We need 300 plates a year to carry the motor on top of a router's vertical axis. Take the datum at the middle of the column's front face, at its upper end. The column is 156 mm wide and 50 deep, with an open channel 80 wide and 35 deep down the middle of its front. It has M6 threads 56 to each side, 13 and 38 behind the face.

The ball screw's axis is 10 behind the face. Its NEMA 23 motor has a 38.1 pilot and M4 holes 47.14 square, and its face must lie 12 above the column. The 30 mm coupling comes up to 5 mm below the motor's face. Its upper clamping screw, M4, lies 9.6 to the right of the axis and 2 above the column, and is tightened from the front after the motor is on. A stop buffer (M6 stud) hangs at 18 left, 29 in front, and takes 2.4 kN upward. An M12 x 1 switch looks down at 28 right, 34 in front. Side covers, 153.6 apart inside, are screwed on with M4 at 25 in front and 26 behind, 6 above the column. The upper end of a bellows, 41 to 49.5 in front, is hung from the plate's underside with hook-and-loop tape once the coupling is tight. The moving head passes 54 in front.

The motor's face is fixed at 12 mm, so that is the thickness, milled from 6061-T6 plate. The pilot bore of 38.2 mm goes right through, because the coupling rises into it.

That buries the coupling's upper screw in the plate. A groove in the underside, 10 mm wide and 6.5 deep, runs from the bore to the front edge and lets screw and key pass.

The buffer's 2.4 kN acts 42 mm ahead of the front column screws: 100 N m. Beside the bore and the counterbores about 93 mm of width is left, which gives some 45 MPa on average. The groove is the weaker place. The right-hand column screws take 0.81 kN of the load, 51.5 mm from the groove's left side: 42 N m. If the 40 mm of plate ahead of the bore, only 5.5 thick there, carried all of it, the stress would be some 210 MPa. 6061-T6 yields at 240 or more, so the plate holds, with little to spare.

The plate reaches 49 mm forward for the bellows, 5 short of the head, and holds the buffer and the switch in threads of its own. Its width of 153.6 mm fits between the covers, whose M4 threads are drilled into the edges in a jig. The column screws' heads are sunk beside the motor.

The part in CadQuery (millimetres):

```python
"""Z motor plate. NEMA 23 face; the coupling's upper screw and its key pass through a groove in the underside."""

import cadquery as cq

SHEET = 1.2
PLATE_T = 12
HEAD_W = 156
Z_BASE_D = 50
Z_CHANNEL_D = 35
Z_END_W, Z_END_Y = HEAD_W - 2 * SHEET, -49
NEMA23_PITCH, NEMA23_SCREW, NEMA23_PILOT = 47.14, 4, 38.1
SUPPORT_CENTRE = 25
Z_SCREW_Y = Z_CHANNEL_D - SUPPORT_CENTRE
Z_BUFFER_STUD = 6
Z_BUFFER_AT = (-18, -29)
Z_SWITCH_AT = (28, -34)
HOME_D = 12
PITCH = {3: 0.5, 4: 0.7, 5: 0.8, 6: 1, 8: 1.25, 10: 1.5, 12: 1, 16: 2}  # M12 is the home switches' fine thread
CORE = {3: 2.5, 4: 3.3, 5: 4.2, 6: 5, 8: 6.8, 10: 8.5, 12: 11, 16: 14}
CLEAR = {3: 3.4, 4: 4.5, 5: 5.5, 6: 6.6, 8: 9, 10: 11}
COUNTERBORE = {3: 6, 4: 8, 5: 9.5, 6: 11, 8: 14.5, 10: 17.5}
LEAD_IN = 0.5
SIDES = (1, -1)


def row(pitch, count=2, middle=0):
    return [middle + pitch * (k - (count - 1) / 2) for k in range(count)]


def grid(across, along, middle=(0, 0)):
    return [(u, v) for u in row(across, 2, middle[0]) for v in row(along, 2, middle[1])]


Z_END_SCREWS = grid(112, 25, (0, 25.5))
HOOD_SCREWS_TOP = (-25, 26)
EDGE_THREAD, EDGE_DEPTH = 4, 9
KEY_WAY_X, KEY_WAY_W, KEY_WAY_D = 9.5, 10, 6.5

# Plate
top = (
    cq.Workplane("XY")
    .box(Z_END_W, Z_BASE_D - Z_END_Y, PLATE_T, centered=(True, False, False))
    .translate((0, Z_END_Y, 0))
    .edges("|Z")
    .fillet(2)
)

# Pilot bore with a lead-in at both ends
top = (
    top.faces(">Z")
    .workplane(origin=(0, 0, 0))
    .pushPoints([(0, Z_SCREW_Y)])
    .hole(NEMA23_PILOT + 0.1)
    .edges("%CIRCLE")
    .edges(cq.selectors.RadiusNthSelector(-1))
    .chamfer(LEAD_IN)
)

# Groove for the coupling's screw and key
key_way = (
    cq.Workplane("XY")
    .box(KEY_WAY_W, Z_SCREW_Y - Z_END_Y, KEY_WAY_D, centered=(True, False, False))
    .translate((KEY_WAY_X, Z_END_Y, 0))
)
top = top.cut(key_way)

# Bolts, buffer, home switch and motor screws
top = (
    top.faces(">Z")
    .workplane(origin=(0, 0, 0))
    .pushPoints(Z_END_SCREWS)
    .cboreHole(CLEAR[6], COUNTERBORE[6], 6.5)
    .faces(">Z")
    .workplane(origin=(0, 0, 0))
    .pushPoints([Z_BUFFER_AT])
    .hole(Z_BUFFER_STUD)
    .faces(">Z")
    .workplane(origin=(0, 0, 0))
    .pushPoints([Z_SWITCH_AT])
    .hole(HOME_D)
    .faces(">Z")
    .workplane(origin=(0, 0, 0))
    .pushPoints(grid(NEMA23_PITCH, NEMA23_PITCH, (0, Z_SCREW_Y)))
    .hole(NEMA23_SCREW)
)

# Tapped holes for the hood in both ends
for s in SIDES:
    for d, depth in (
        (EDGE_THREAD, EDGE_DEPTH),
        (CORE[EDGE_THREAD], EDGE_DEPTH + 3 * PITCH[EDGE_THREAD]),
    ):
        top = top.cut(
            cq.Workplane("YZ", origin=(s * Z_END_W / 2, 0, PLATE_T / 2))
            .pushPoints([(y, 0) for y in HOOD_SCREWS_TOP])
            .circle(d / 2)
            .extrude(-s * depth)
        )

result = top
```
